Eight motor cables run in a bundle, about 40 mm wide, along the side of a robot's forearm. They need a guard against knocks. Take the elbow axis as origin, x along the forearm toward the tool, y up, and depth outward from the forearm's middle plane.

- The bundle passes (172, 204), (90, 221) and (10, 241), then climbs over the forearm's top at (−48, 284). It reaches out to a depth of about 132 mm.
- Three bosses with M6 threads end at a depth of 134 mm: (−112, 185), (−112, 228) and (142, 156).
- A round gearbox flange, radius 178 mm about the elbow axis, stands out to 147 mm.
- The neighbouring link sweeps past from a depth of 147 mm outward.
- A knock or a knee may press on the middle with 200 N.
- Oil mist and weld spatter. 1,000 needed a year.

Only 13 mm lies between the bosses and the passing link, so the cover has to be a flat sheet. At 3 mm thick with 6 mm screw heads it stands out to 143 mm and leaves 4 mm.

The lower edge arches over the gearbox flange with about 9 mm of clearance. Along the upper edge, from x = 156 to x = 16, a lip is bent 90° inward and reaches about 28 mm behind the sheet, which shields the outer two thirds of the run from above. The inner third stays open toward the forearm. The lip ends at x = 16 because the cables climb out behind that point.

The weakest section is just behind the lip's end, where the sheet is 70 mm wide. A 200 N press between screws 259 mm apart gives 200 × 259 / 4 = 13 N m, or 123 MPa. S355 has nearly three times that before it yields.

The cover is laser-cut, tumbled so that no edge can cut a cable, bent once and powder-coated.

CAD program (CadQuery, mm):

```python
"""Cable cover. x and y start at the elbow axis; z = 0 is the back of the sheet, which lies on the bosses at a depth of 134 mm."""

import math

import cadquery as cq

CLEARANCE = {3: 3.4, 4: 4.5, 5: 5.5, 6: 6.6, 8: 9, 10: 11, 12: 13.5, 16: 17.5}
ARM_COVER_SCREWS = [(-112, 185), (-112, 228), (142, 156)]


def flat(corners, thick):
    """A sheet through corners (x, y) or (x, y, radius)."""
    sheet = cq.Workplane("XY").polyline([c[:2] for c in corners]).close().extrude(thick)
    for x, y, radius in (c for c in corners if len(c) == 3):
        corner = cq.selectors.NearestToPointSelector((x, y, thick / 2))
        sheet = sheet.edges("|Z").edges(corner).fillet(radius)
    return sheet


def lip(start, end, long, thick):
    """An edge of a flat sheet, which lies to its left, bent down square to a radius of 1.5 thicknesses."""
    dx, dy = end[0] - start[0], end[1] - start[1]
    inner = 1.5 * thick
    outer = inner + thick
    mid = math.sqrt(0.5)
    # local x points away from the sheet, local y is up
    section = cq.Plane(origin=(*end, 0), xDir=(dy, -dx, 0), normal=(-dx, -dy, 0))
    return (
        cq.Workplane(section)
        .moveTo(0, 0)
        .lineTo(0, thick)
        .threePointArc((outer * mid, outer * mid - inner), (outer, -inner))
        .lineTo(outer, -inner - long)
        .lineTo(inner, -inner - long)
        .lineTo(inner, -inner)
        .threePointArc((inner * mid, inner * mid - inner), (0, 0))
        .close()
        .extrude(math.hypot(dx, dy))
    )


COVER_FOLD = (156, 224), (16, 257)

result = (
    flat([(-138, 160, 6), (-50, 190, 60), (55, 186, 60), (128, 140, 6), (156, 140, 6), *COVER_FOLD, (-138, 268, 6)], 3)
    .union(lip(*COVER_FOLD, 24, 3))
    .faces(">Z")
    .workplane(origin=(0, 0, 3))
    .pushPoints(ARM_COVER_SCREWS)
    .hole(CLEARANCE[6])
)
```
